Disinfectant fog must not escape between a tank's opening and its flat lid, which is removed at each service; 300 seals are needed a year. The opening stands upright, in the tank's back. It measures 184 by 134 mm with 12 mm corners, and round it runs a rebate 8 mm wide and 4 mm deep, open towards the opening, whose outer corners have a 20 mm radius. The lid lands on the rim outside the rebate, both faces are routed polyethylene, there is only fog and splashing at this height, and the fluids are hydrogen peroxide and hypochlorous acid.

Soft plastic faces can't squeeze solid rubber evenly, so I take closed-cell EPDM foam. It follows the faces at a low force, doesn't soak up liquid and withstands both disinfectants.

The sheet is 6 mm thick. In the 4 mm rebate it is squeezed by a third, which leaves room for faces that aren't quite flat.

The ring is 7 mm wide and lies 0.5 mm clear of the rebate's wall and of the opening's edge. It goes in without stretching. But nothing holds a loose ring in the upright rebate: with the lid off, its soft upper side can sag into the opening, where parts pass at service. So I order the sheet with a self-adhesive back for polyethylene, on one face only, and the ring is stuck to the rebate's floor, which is first wiped with alcohol. The adhesive has only the ring's few grams to carry, and the lid comes off the bare face. The ring measures 199 by 149 mm outside.

The shape is flat and has no holes, so a steel-rule die cuts it in one stroke.

The model, in FreeCAD:

```python
"""Lid gasket."""

import math

import FreeCAD as App
import Part
from FreeCAD import Vector

OPENING = (184, 134, 12)
REBATE = 8
GASKET_T = 6


def rounded(z, width, depth, r):
    x, y = width / 2, depth / 2
    k = r * (1 - math.sqrt(0.5))  # from the sharp corner to the middle of its arc

    def line(x1, y1, x2, y2):
        return Part.LineSegment(Vector(x1, y1, z), Vector(x2, y2, z)).toShape()

    def arc(x1, y1, x2, y2, x3, y3):
        return Part.Arc(Vector(x1, y1, z), Vector(x2, y2, z), Vector(x3, y3, z)).toShape()

    return Part.Face(Part.Wire([
        line(-x + r, -y, x - r, -y),
        arc(x - r, -y, x - k, -y + k, x, -y + r),
        line(x, -y + r, x, y - r),
        arc(x, y - r, x - k, y - k, x - r, y),
        line(x - r, y, -x + r, y),
        arc(-x + r, y, -x + k, y - k, -x, y - r),
        line(-x, y - r, -x, -y + r),
        arc(-x, -y + r, -x + k, -y + k, -x + r, -y),
    ]))


def round_opening(z, by=0):
    """The tank's opening, grown by so much."""
    return rounded(z, OPENING[0] + 2 * by, OPENING[1] + 2 * by, OPENING[2] + by)


up = Vector(0, 0, GASKET_T)
gasket = round_opening(0, REBATE - 0.5).extrude(up)  # the face at z = 0 is self-adhesive
gasket = gasket.cut(round_opening(0, 0.5).extrude(up))

result = gasket
Part.show(result)
```
